We drill two air passages into the aluminium body of a spray gun from outside, and their open ends have to be closed for good. Each end is a plain 6.0 mm hole. It ends at a coned ledge, where it narrows to the passage. One hole is 3.3 mm deep to the ledge, with a 5.5 mm passage. The other has a sloping mouth, so it is 3.1 mm deep on one side and 5.2 mm on the other, with a 4.5 mm passage. Nothing may stand out of the hole. The air behind reaches 8 bar, which is 23 N on the 6 mm bore, and comes and goes with every pull of the trigger. The gun lives in workshops between about 0 and 50 °C. Nobody needs to take the closure out again. Two per gun makes 100,000 a year.

A closure that never comes out needs no thread, so this is a plain pin pressed into the hole. It is turned from brass bar, which cuts fast and expands nearly as much as aluminium: over 50 °C the fit changes by less than 0.001 mm.

The pin is 6.06 mm in diameter, 0.06 mm over the hole. It is 3 mm long, so at the ledge it stays inside even the shallow side of the sloping mouth. The last 0.4 mm tapers to 5.6 mm, which starts it straight and keeps it from shaving the aluminium. The ledge stops it at the same depth each time and keeps it out of the airway. Both ends of the job use the same pin, since both passages are narrower than 5.6 mm.

The part in FreeCAD (millimetres):

```python
"""Passage plug."""

import FreeCAD as App
import Part
from FreeCAD import Vector

PRESS_PLUG = 0.06
PLUG_D = 6
PLUG_LENGTH = 3

profile = Part.makePolygon(
    [
        Vector(0, 0, 0),
        Vector((PLUG_D + PRESS_PLUG) / 2, 0, 0),
        Vector((PLUG_D + PRESS_PLUG) / 2, 0, PLUG_LENGTH - 0.4),
        Vector((PLUG_D - 0.4) / 2, 0, PLUG_LENGTH),
        Vector(0, 0, PLUG_LENGTH),
        Vector(0, 0, 0),
    ]
)
result = Part.Face(profile).revolve(Vector(0, 0, 0), Vector(0, 0, 1), 360)

Part.show(result)
```
